- Needed: 32,000 a year, eight in each tracked robotic mower.
- Job: a road roller that presses the track's lower run to the ground.
- Axle: 12 mm seat, 25 mm above the track's inner face. Shoulder and circlip stand 20 mm apart and hold two 6001 bearings (12 × 28 × 8), one at each end.
- Track: the roller runs between two rows of lugs, 22 mm apart and 15 mm high.
- The end rollers also pass between the two rims of the sprocket or the idler, 23 mm apart. The next roller's axle is 53 mm away.
- Load: 510 N, half the machine on one roller when it crosses a ridge; about 230 rpm.
- Wet grass, soil and grit.

The axle's height fixes the diameter at 50 mm, and shoulder and clip fix the width at 20 mm. That leaves 1 mm to the lugs on each side. What is left to choose is the body between bearing and rim.

At 32,000 a year I mould it in glass-filled nylon, which doesn't rust in wet grass. The load is small for it: 510 N on two bearing seats is 510/(2 × 28 × 8) = 1.1 MPa.

Rim and hub are about 3 mm thick and joined by a 4 mm web in the middle, so the walls cool evenly. The mould parts through the web, and both sides draw straight out. The rim falls 0.2 mm toward each end as draft, and its edges are chamfered by 1 mm.

Draft would leave the bearing seats tapered, so they are bored after moulding, 0.08 mm under the bearing's 28 mm. The web stops each bearing 8 mm deep.

The part in CadQuery (millimetres):

```python
"""Roller."""

import cadquery as cq

PLASTIC_PRESS = 0.08
BEARINGS = {"6001": (12, 28, 8, 17.1), "6004": (20, 42, 12, 27), "6202": (15, 35, 11, 21.4), "6204": (20, 47, 14, 28.6)}
ROLLER_R = 25
ROLLER_HALF = 10


def flipped(points, side):
    return [(x, side * y) for x, y in points]


def make_roller():
    """A road roller: rim, web and a bearing seat on each side."""
    seat, web = (BEARINGS["6001"][1] - PLASTIC_PRESS) / 2, ROLLER_HALF - BEARINGS["6001"][2]
    half = [(ROLLER_R, 0), (ROLLER_R - 0.2, ROLLER_HALF - 1), (ROLLER_R - 1.2, ROLLER_HALF), (ROLLER_R - 3, ROLLER_HALF), (ROLLER_R - 3.3, web),
            (seat + 3.3, web), (seat + 3, ROLLER_HALF), (seat + 0.5, ROLLER_HALF), (seat, ROLLER_HALF - 0.5), (seat, web), (11, web)]
    return (
        cq.Workplane("XZ")
        .polyline(half + flipped(half, -1)[:0:-1])
        .close()
        .revolve(360, (0, 0, 0), (0, 1, 0))
    )


result = make_roller()
```
